Cooling air enters a rack UPS through a grille in the middle of its front. Behind it two bezels meet: the right one is fixed, the left one comes off for battery changes and must take the grille with it. Datum: centre of the front, u right, v up, in mm.

- Recess in both bezels: 191.4 wide at its floor, 10 deep. The bezels are 41.5 high there and taper 2 degrees a side toward the front; the grille continues their surfaces.
- Fixing from behind, through the left bezel's 2 mm wall: tapping screws 2.2 x 6.5 at (-92, 0) and (-12, 0).
- 7.5 l/s of air; fingers kept out.
- An adhesive badge, 45 x 19.5, in the middle.
- Flame rating V-0, aisle air to 40 °C.
- Yearly need: 4,000.

Almost two hundred small vents in a visible, tapered shell call for injection moulding, here in PC-ABS of flame class V-0. The shell is 191 mm wide and 10 mm deep with 2 mm walls, open at the back, and has about 0.2 mm of play at each end of the recess.

The vents are diamonds of 3.1 mm side at the front with 2.1 mm of plastic between them, close to the wall thickness. Those centred under the badge are left out. The remaining 188 open about 1,800 mm², so 7.5 l/s passes at about 4.2 m/s.

Both bosses stand on the left part, so the grille leaves with that bezel and merely rests on the other. They are 8 mm long and cored to about 1.8 mm for the 2.2 mm screws, which reach 4.5 mm into them.

The top and bottom follow the bezels' 2 degrees and the ends have 1 degree, which also frees the shell from its mould. Straight vents, though, would grip the steel that forms them, 188 times over. So they have 1 degree a side and widen from 3.1 mm at the front to about 3.17 mm at the back, where 2.0 mm of plastic is left between them.

The model, in CadQuery:

```python
"""Grille, with x as u and y as v. z runs outward from the steel chassis: the recess's floor is at 25, the grille's front at 35."""

import math
import cadquery as cq

W, D, H = 438, 554, 43.2
FRONT = 519  # face of the steel chassis
BEZEL = D - FRONT
WALL = 2
DRAFT = 2
VENT_DRAFT = 1  # a side
GRILLE_U, GRILLE_W, LATTICE, DIAMOND = 95.5, 25, 3.68, 3.1
BADGE = (45, 19.5, 1.5)
GRILLE_SCREWS = [(-92, 0), (-12, 0)]


def skin(inset):
    """The whole front, or its inside."""
    return (
        cq.Workplane("XY")
        .rect(W - 2 * inset, H - 2 * inset)
        .extrude(BEZEL - inset, taper=DRAFT)
        .edges("not <Z")
        .fillet(1 if inset < 1 else 0.5)
    )


def diamonds(keep):
    """The vent lattice, where keep(u, v) holds."""
    points = [
        (i * LATTICE, j * LATTICE)
        for j in range(-4, 5)
        for i in range(-24, 25)
        if (i + j) % 2 and keep(i * LATTICE, j * LATTICE)
    ]
    back = DIAMOND + 2 * WALL * math.tan(math.radians(VENT_DRAFT))  # wider there, to leave the mould's core
    return (
        cq.Workplane("XY", origin=(0, 0, BEZEL - WALL))
        .pushPoints(points)
        .polygon(4, back * math.sqrt(2))
        .extrude(WALL, taper=VENT_DRAFT)
    )


def cones(points, bottom, top, start, end):
    """Cones at the points, from the level end up to the level start."""
    cone = cq.Solid.makeCone(bottom, top, start - end)
    return (
        cq.Workplane("XY", origin=(0, 0, end))
        .pushPoints(points)
        .eachpoint(lambda loc: cone.moved(loc), useLocalCoordinates=True)
    )


def grille_block(inset=0):
    block = (
        cq.Workplane("XY", origin=(0, 0, GRILLE_W))
        .rect(2 * (GRILLE_U - inset), 2 * H)
        .extrude(BEZEL - GRILLE_W, taper=1)
    )
    return skin(inset).intersect(block)


# Bosses for 2.2 tapping screws
result = (
    grille_block()
    .cut(grille_block(WALL))
    .union(cones(GRILLE_SCREWS, 2.2, 2.35, BEZEL - WALL, GRILLE_W))
    .cut(cones(GRILLE_SCREWS, 0.92, 0.85, BEZEL - WALL, GRILLE_W))
    .cut(diamonds(lambda u, v: abs(u) > BADGE[0] / 2 or abs(v) > BADGE[1] / 2))
)
```
